Background: the tool frame of a six-row seeder has a strong upper crossbar, which takes most of the twist. This is the lower crossbar, which ties the frame's parts together below it. Datum: the frame's middle.

- Two side bars, 40 mm square, butt against its rear face at 600 mm left and right.
- Two posts, 40 mm square, stand on it at the same places.
- Two 8 mm mast plates, 56 mm apart, and two 32 mm tubes, 400 mm left and right, also join its rear face.
- Each side bar pushes fore or aft with up to 0.4 kN, held at the mast; bumps double this.
- Its ends must stay inside the tyres, 1,434 mm apart.
- Outdoors in mud; 50 a year.

Everything that meets this bar is welded to it, and the side bars and posts are 40 mm square. A 40 x 40 mm tube lies flush with them. Its faces are flat for only 30 mm between the rounded corners, so two walls of each side bar and post land on a rounding, and the weld must fill the groove there.

The worst bending is fore and aft, beside the mast: 0.8 kN x 0.56 m = 0.45 kN m with bumps. A 2.5 mm wall gives 4,100 mm³ with its rounded corners, so the stress is about 110 MPa. S235 is enough, and a thicker wall would only add weight to the lift.

The bar is 1,400 mm long. It runs 80 mm past each side bar, so those joints can be welded on all sides, and it ends 17 mm inside each tyre's face.

It has no holes or notches. The only work is two square saw cuts, with no tooling, and the welding jig sets every position.

CAD program (CadQuery, mm):

```python
"""Lower toolbar. It lies along z from its right end, so the frame's middle is at z = 700; y points up and x to the rear."""

import cadquery as cq

BAR_TUBE = (40, 40, 2.5)
LOWER_L = 1400

w, h, wall = BAR_TUBE

section = (
    cq.Sketch()
    .rect(w, h)
    .vertices()
    .fillet(2 * wall)
    .reset()
    .face(cq.Sketch().rect(w - 2 * wall, h - 2 * wall).vertices().fillet(wall), mode="s")
)

result = cq.Workplane("XY").placeSketch(section).extrude(LOWER_L)
```
